The 6.6 m box beam of a cutting gantry needs a seat where it rests on its right-hand truck.

Datum: the right rail's centreline, plus toward the table, and the inside of the beam's front plate. The rear plate's inside is 614 mm behind it. The beam's thin floor ends at +230 mm. The beam itself runs on to −430 mm, where it carries a mast, and must be closed underneath as far as that.

The truck's saddle is 20 mm thick and spans −170 to +230 mm. It has 17.5 mm holes at −148 and +195 mm, each at 40, 270 and 560 mm behind the front plate; 12 mm dowels, tolerance m6 and pressed in, at +195 mm, at 170 and 430 mm; and a 90 mm cable opening at +30, 200 mm. Screws come from below.

The joint carries 11 kN down and 3.8 kN along the rail. The beam is lifted off for transport. 40 a year.

Screws from below leave no room for nuts inside a closed beam, so the seat itself must hold the threads. It is a 20 mm plate of S235, which gives M16 a full 20 mm of thread.

The plate is 660 × 614 mm. It fills the space between the front and rear plates and is welded to both. It butts against the beam's floor at +230 mm and runs out to −430 mm, so it also closes the box under the mast; a second plate there would only add a seam.

Laser cutting makes the outline, the 90 mm cable opening and the starting holes. Welding moves the plate, so the six M16 threads are tapped on the finished beam, and the two dowel holes are reamed together with the saddle's once the beam stands square on its trucks. Holes of 12.00 mm would grip the m6 dowels, up to 12.018 mm thick, so that the truck could hang on them when the beam is lifted. The foot's two holes are therefore opened to 12.03 mm before the dowels go in, which leaves the thickest dowel 0.012 mm of play; the saddle's stay tight. The dowels bring the beam back to the same place after transport, and the screws carry the load.

The part in OpenSCAD (millimetres):

```openscad
/*
Right beam foot.

x runs from the rail's centreline toward the table; y = 20 is the inside of the beam's front plate; z points down from the plate's middle.
*/

$fn = 96;
eps = 0.01;

function both(half, middle = 0) = [middle - half, middle + half];
function grid(us, vs) = [for (u = us) for (v = vs) [u, v]];
function size(span) = span[1] - span[0];

GAUGE = 6000;
SADDLE_Z = 860;
BEAM_Z = 880;
SADDLE_X = [-170, 230];
SADDLE_T = BEAM_Z - SADDLE_Z;
SADDLE_BOLTS = grid([-148, 195], [60, 290, 580]);
SADDLE_DOWELS = grid([195], [190, 450]);
SADDLE_WAY = [30, 220];
BEAM_X = [-170, 6430];
BEAM_Y = [8, 640];
FRONT_T = 12;
REAR_T = 6;
BEAM_IN = [BEAM_Y[0] + FRONT_T, BEAM_Y[1] - REAR_T];

module block(xs, ys, zs) {
    translate([xs[0], ys[0], zs[0]])
        cube([size(xs), size(ys), size(zs)]);
}

module holes(span, diameter, points) {
    for (p = points)
        translate([p[0], p[1], span[0] - eps])
            cylinder(h = size(span) + 2 * eps, d = diameter);
}

outer = GAUGE - BEAM_X[1];

span = both(SADDLE_T / 2);

difference() {
    block([outer, SADDLE_X[1]], BEAM_IN, span);
    holes(span, 16, SADDLE_BOLTS);
    holes(span, 12.03, SADDLE_DOWELS);  // slip fit on the m6 dowels: the beam lifts off them
    holes(span, 90, [SADDLE_WAY]);
}
```
